The electronics box of a small unmanned aircraft needs a removable top. Datum: the box's centre, x across, y along, z up, in mm.

- Six frames support it at y = ±54, ±160 and ±215.5. Their upper edges lie at z = 40.8 out to x = ±48 (on the inner pair only from x = ±42), then fall at 45 degrees. Each slope has an M2.5 thread square to it, its mouth at x = ±50.5.
- The box's rim is at z = 28. Its outside is at x = ±57.5 up to y = ±110, then tapers to ±54 at y = ±220.
- A foam seal on the rim, 3.6 thick, must be squeezed to 2.5.
- A battery lock lies underneath, its plate glued to the top. Its bosses come up through the top: 24 diameter at the centre, 8 at (±43, 0), 5 at (30.2, -7.35). It pulls upward with 114 N at most.
- End plates close the box at y = ±220; a foam bead round their edges seals against the top's inside.
- Rain and dust, IP55.
- Low weight; 100 a year.

The frames and the rim settle the outline, so what remains is how to form a light, stiff cover. I press it from 1.21 mm 5052-H32 sheet, which takes the 2.5 mm inside bends. At 100 a year a simple press tool is enough. Amidships the side is only 2.5 mm high, too short to bend, and the boss holes at x = ±43 reach into the bends. So the side is pressed at least 3 mm longer and trimmed, and all holes are cut after pressing.

The top is flat and turns down through 45 degree chamfers that lie on the frames' slopes. These folds stiffen the long edges, and twelve 2.9 mm holes in them put each screw square to its thread. The 114 N pull acts amidships, so the four nearest screws take most of it, under 30 N each. Below the chamfers a short side ends at z = 30.5, which leaves the seal its 2.5 mm. The sides lean by 1 degree.

Boss holes are 0.5 mm larger than the bosses, so the lock drops in without fitting. The glue on its plate must also fill the 0.25 mm gap round each boss, or rain gets in. Two U-shaped grooves, 0.4 mm deep, mark the top.

The part in FreeCAD (millimetres):

```python
"""Lid."""

from math import radians, sin, sqrt, tan
import FreeCAD as App
import Part
from FreeCAD import Vector

CLEAR = {2.5: 2.9, 3: 3.4, 4: 4.5}
BODY_END, BODY_TOP, BODY_FLAT = 220, 42, 48.5  # half length, half height, half width of floor and lid
BODY_SIDE, BODY_NOSE, BODY_KINK = 57.5, 54, 110  # half width amidships and at the ends; where the taper starts
WALL, BEND_R, DRAFT = 1.21, 2.5, 1  # stock sheet; the sides lean out toward the seam
RIM_Z = 28
SEAL_H = 2.5
FRAME_T = 6
END_PLATE_T = 1.5
BULKHEAD_Y, TUBE_FRAME_Y, MID_FRAME_Y = BODY_END - END_PLATE_T - FRAME_T / 2, 160, 54
LID_SCREW_X = 51.4
GROOVE_X, GROOVE_YS, GROOVE_W, GROOVE_DEPTH, GROOVE_RS = 20, (72, 142), 1.6, 0.4, (3, 10)  # the two U marks on the lid
HUB_BOSS_D = 24
GUIDE_X, GUIDE_D, STOP_XY, STOP_D = 43, 8, (30.2, -7.35), 5
UP = Vector(0, 0, 1)
DOWN = Vector(0, 0, -1)
BOTH = (1, -1)


def rod(d, length, at, way=UP):
    return Part.makeCylinder(d / 2, length, at, way)


def mirrored(points):
    return [*points, *((-x, y) for x, y in reversed(points))]


def bent(points, r):
    """Edges of an open polyline with its corners rounded to r."""
    edges, start = [], points[0]
    for before, corner, after in zip(points, points[1:], points[2:]):
        u = (before - corner).normalize()
        v = (after - corner).normalize()
        half = u.getAngle(v) / 2
        a = corner + u * (r / tan(half))
        b = corner + v * (r / tan(half))
        crown = corner + (u + v).normalize() * (r / sin(half) - r)
        edges += [Part.LineSegment(start, a).toShape(), Part.Arc(a, crown, b).toShape()]
        start = b
    return [*edges, Part.LineSegment(start, points[-1]).toShape()]


def side_x(y):
    """Half width of the body's outside at the rim."""
    return BODY_SIDE - (BODY_SIDE - BODY_NOSE) * max(abs(y) - BODY_KINK, 0) / (BODY_END - BODY_KINK)


LID_SCREW_Z = BODY_FLAT + BODY_TOP - LID_SCREW_X


def hull(rim, inset=0, past=0):
    """Floor and sides from z = -BODY_TOP up to the rim, less inset; past runs it on beyond the rim and the ends."""
    lean, floor, slope, top = tan(radians(DRAFT)), inset - BODY_TOP, BODY_FLAT + BODY_TOP - inset * sqrt(2), rim + past + 5
    sections = []
    for y in (BODY_END + past, BODY_KINK, -BODY_KINK, -BODY_END - past):
        side = side_x(y) - inset
        knee = (side - (rim + slope) * lean) / (1 - lean)
        bends = mirrored([(side + (top - rim) * lean, top), (knee, knee - slope), (slope + floor, floor)])
        points = [Vector(x, y, z) for x, z in bends]
        edges = bent(points, BEND_R + WALL - inset)
        sections.append(Part.Wire([*edges, Part.LineSegment(points[-1], points[0]).toShape()]))
    body = Part.makeLoft(sections, True, True)
    half_x, half_y = BODY_SIDE + 10, BODY_END + past + 10
    above = Part.makeBox(2 * half_x, 2 * half_y, 20, Vector(-half_x, -half_y, rim + past))
    return body.cut(above).removeSplitter()


def groove(r):
    """A U mark that opens toward +y."""
    y0, y1 = GROOVE_YS
    w = GROOVE_W / 2
    sides, ends = [], []
    for o in (w, -w):
        x = GROOVE_X + o
        sides.append([Vector(*p, BODY_TOP) for p in ((-x, y1), (-x, y0 - o), (x, y0 - o), (x, y1))])
    for x in (GROOVE_X, -GROOVE_X):
        ends.append(Part.Arc(Vector(x + w, y1, BODY_TOP), Vector(x, y1 + w, BODY_TOP), Vector(x - w, y1, BODY_TOP)).toShape())
    outer, inner = sides
    outline = Part.Wire([*bent(outer, r + w), ends[0], *bent(inner[::-1], r - w), ends[1]])
    return Part.Face(outline).extrude(DOWN * GROOVE_DEPTH)


rim = -RIM_Z - SEAL_H
lid = hull(rim).cut(hull(rim, WALL, 5)).mirror(Vector(0, 0, 0), UP)

cuts = []
for y in (MID_FRAME_Y, TUBE_FRAME_Y, BULKHEAD_Y):
    for t in BOTH:
        for s in BOTH:
            out = Vector(s, 0, 1).normalize()
            seat = Vector(s * LID_SCREW_X, t * y, LID_SCREW_Z)
            cuts.append(rod(CLEAR[2.5], 3, seat + out, out * -1))
for d, xy in ((HUB_BOSS_D, (0, 0)), (GUIDE_D, (GUIDE_X, 0)), (GUIDE_D, (-GUIDE_X, 0)), (STOP_D, STOP_XY)):
    cuts.append(rod(d + 0.5, 2 * WALL, Vector(*xy, BODY_TOP), DOWN))
for turn, r in zip((180, 0), GROOVE_RS):
    cuts.append(groove(r).rotated(Vector(0, 0, 0), UP, turn))

result = lid.cut(cuts)
Part.show(result)
```
